Seal the bolted end cover of a steel housing that holds motor electronics on a field machine.

- The housing offers a flat frame, 614 x 290 outside, with an opening of 534 x 210 whose corners have a radius of 12.
- The cover is a flat steel plate, larger than the frame all round.
- Six M8 screws hold it, at x = 0 and ±287 and y = ±125 from the frame's middle.
- A steel spacer, 20 across and 2 thick, sits on each screw and sets the gap between the faces at 2 mm.
- Dust, rain and splashed soil must stay out, at -10 to 45 °C.
- The cover comes off for service and goes back on without new sealant.
- The faces are painted, welded steel and not machined.

Quantity: 4 a year.

Painted, welded faces are never quite flat, so the seal must be soft enough to follow them under only six screws. Closed-cell EPDM sponge does this, and it doesn't soak up water where its edge is exposed.

The sheet is 3 mm thick. The spacers stop the cover at 2 mm, so the sponge is squeezed by a third wherever the gap is true, however hard the screws are turned.

The outline follows the frame, 614 x 290 with a 534 x 210 window, which gives a band 40 wide. It is cut in one piece, so no corner has a joint that could leak. The six holes are 20.5 across and clear the spacers by 0.25 all round. Nearly 10 mm of sponge remains on each side of a hole, so the seal also runs unbroken outside the screws.

The part in FreeCAD (millimetres):

```python
"""Cover gasket."""

import FreeCAD as App
import Part
from FreeCAD import Vector

PLATE = 5
BEAM_L = 624
BEAM_H = 300
BEAM_X = BEAM_L / 2
RIM_W = 40
GASKET_T = 3
SPACER_D = 20
COVER_HOLES = [(i * (BEAM_X - PLATE - RIM_W / 2), j * (BEAM_H / 2 - PLATE - RIM_W / 2)) for i in (-1, 0, 1) for j in (-1, 1)]


def holes(part, points, diameter):
    """Drills the part right through."""
    box = part.BoundBox
    drills = [Part.makeCylinder(diameter / 2, box.ZLength + 2, Vector(x, y, box.ZMin - 1)) for x, y in points]
    return part.cut(drills)


def make_centred_box(length, width, height):
    """A box centred on the Z axis, standing on the XY plane."""
    return Part.makeBox(length, width, height, Vector(-length / 2, -width / 2, 0))


def make_beam_frame(thickness):
    """A plate with the outline and window of the housing's frame."""
    plate = make_centred_box(BEAM_L - 2 * PLATE, BEAM_H - 2 * PLATE, thickness)
    window = make_centred_box(BEAM_L - 2 * (PLATE + RIM_W), BEAM_H - 2 * (PLATE + RIM_W), thickness)
    corners = [e for e in window.Edges if e.BoundBox.ZLength > thickness / 2]
    return plate.cut(window.makeFillet(12, corners))


gasket = holes(make_beam_frame(GASKET_T), COVER_HOLES, SPACER_D + 0.5)

result = gasket
Part.show(result)
```
